A robot's hose conduit is latched in a plastic holder beside the column. Please design what carries that holder.

The datum is midway between two M8 threads, 84 mm apart on a level line, in the column's flat upright face. A 5 mm connector plate already lies on that face and reaches 13 mm above the datum; your part goes on top of it. The holder's two M6 screws come from the front, at 19 right and 202 up, and at 15 left and 182 up. Its back is 124 × 32 mm, tilted by 30°. A connector below ends 63 mm under the datum and must stay free to unlatch.

Allow 150 N in any direction at the holder for a whipping conduit. Weld spatter lands here. Yearly need: 400.

All fixings lie in parallel planes, so a flat plate does the job with no fold: S235, 5 mm, laser-cut and then tapped.

It is 120 mm wide, nearly the width of the tilted holder, and 282 mm high. It starts 56 mm below the datum, 7 mm above the connector. Two 9 mm holes take the M8 screws, which clamp it and the connector plate together. The M6 threads go right through the 5 mm, so no nuts are needed behind.

Pulled straight off the column, 150 N acts 192 mm above the screws. The section there is 102 × 5 mm after the holes, which gives 28,800 / 425 = 68 MPa. The plate will spring a little, which does the hoses no harm.

The part in CadQuery (millimetres):

```python
"""Cable bracket. The brief's datum is at (184, -315, 640); x is to the right, z up, and the front faces -y."""

import math
import cadquery as cq


def polar(r, angle, at=(0, 0)):
    return at[0] + r * math.cos(math.radians(angle)), at[1] + r * math.sin(math.radians(angle))


CLEAR = 9  # M8 clearance
TAP = 6  # M6 thread, at its full diameter
SERVICE_FACE = -315
SERVICE_T = 5
BRACKET_SIZE, BRACKET_AT, BRACKET_T, BRACKET_BACK = (120, 282), (184, 725), 5, SERVICE_FACE - SERVICE_T  # it lies on the connector plate
BRACKET_SCREWS = [(BRACKET_AT[0] + s * 42, 640) for s in (-1, 1)]
SADDLE_AT, SADDLE_TILT, SADDLE_SPAN = (186, 832), 30, 40
SADDLE_SCREWS = [polar(s * SADDLE_SPAN / 2, SADDLE_TILT, SADDLE_AT) for s in (-1, 1)]

bracket = (
    cq.Workplane("XZ", origin=(0, BRACKET_BACK, 0))
    .pushPoints([BRACKET_AT])
    .rect(*BRACKET_SIZE)
    .extrude(BRACKET_T)
    .edges("|Y")
    .fillet(3)
    .pushPoints(BRACKET_SCREWS)
    .circle(CLEAR / 2)
    .cutThruAll()
    .pushPoints(SADDLE_SCREWS)
    .circle(TAP / 2)
    .cutThruAll()
)

result = bracket
```
